Please design the carrier that holds a bearing post in the middle of a vacuum pump's inlet while blocking as little gas as possible.

Its seat is a ledge in a stainless flange, our zero level, with a 68 mm bore above it, 4.8 mm deep. The opening below the ledge is 66 mm. The post comes from below: a 12 mm shoulder at zero and an 8.03 mm spigot above, whose end can be staked over. Spinning parts reach to 1 mm below zero. An adjusting ring round the post reaches 0.7 mm below and has key holes on a 17.5 mm circle; these must be reachable from the inlet.

Magnets on the post pull it down with 20 N. The flange is baked at 120 °C, and the post must stay central. High vacuum all round; 1,500 a year.

Gas flow asks for thin arms, and the magnets ask for stiffness. Three arms, 3 mm wide and 4.5 mm deep, run from a 14 mm hub to a rim with a 64 mm opening. They block about 7% of the window before corner radii.

Each arm takes 6.7 N over 25 mm. Even as a cantilever that is 6.7 x 25 / 10.1 = 17 MPa. With both ends held, the hub sinks about 0.006 mm.

I turn the disc from 6061-T6 and mill the windows. Their 3.5 mm corner radii suit a stout cutter and strengthen the arm roots. The small hub leaves key holes in view between the arms.

The outside is 68.09 mm, chilled and shrunk into the flange, so no screws obstruct the inlet or trap gas. Aluminium expands more than stainless, so the fit tightens in a bake. The 8 mm bore grips the post's spigot, which is then staked.

The model, in build123d:

```python
"""Spider."""

from build123d import *

EDGE = 0.2  # broken edges
WIDE_SHRINK = 0.09
POST_SPIGOT_D = 8
SPIDER_Z, SPIDER_TOP = 149, 153.5
SPIDER_D, SPIDER_RIM_D, SPIDER_HUB_D, ARMS, ARM_W, ARM_FILLET = 68, 64, 14, 3, 3, 3.5


def stepped(origin, *steps, bore=False):
    """Turned contour as (diameter, z above origin), from steps of (diameter, top[, chamfer])."""
    way, points, low = -1 if bore else 1, [], 0
    for i, (d, top, *given) in enumerate(steps):
        c, high = given[0] if given else EDGE, top - origin
        proud = [c > 0 and (not 0 <= j < len(steps) or way * (d - steps[j][0]) > 2 * c) for j in (i - 1, i + 1)]
        points += [(d - 2 * way * c, low), (d, low + c)] if proud[0] else [(d, low)]
        points += [(d, high - c), (d - 2 * way * c, high)] if proud[1] else [(d, high)]
        low = high
    return points


def tube(d, bore, length, edge=EDGE):
    """Outer and inner contour of a plain ring."""
    return stepped(0, (d, length, edge)), stepped(0, (bore, length, edge), bore=True)


def section(outside, inside=None):
    """Half section between two contours, to revolve."""
    inside = inside or [(0, outside[0][1]), (0, outside[-1][1])]
    with BuildSketch(Plane.XZ) as half:
        Polygon(*[(d / 2, z) for d, z in outside + inside[::-1]], align=None)
    return half.sketch.face()


SPIDER = tube(SPIDER_D + WIDE_SHRINK, POST_SPIGOT_D, SPIDER_TOP - SPIDER_Z)


def spider_windows():
    with BuildSketch() as windows:
        Circle(SPIDER_RIM_D / 2)
        Circle(SPIDER_HUB_D / 2, mode=Mode.SUBTRACT)
        with PolarLocations(SPIDER_D / 4, ARMS):
            Rectangle(SPIDER_D / 2, ARM_W, mode=Mode.SUBTRACT)
        fillet(windows.vertices(), ARM_FILLET)
    return windows.sketch


with BuildPart() as spider:
    revolve(section(*SPIDER))
    extrude(spider_windows(), SPIDER_TOP - SPIDER_Z, mode=Mode.SUBTRACT)

result = spider.part
```
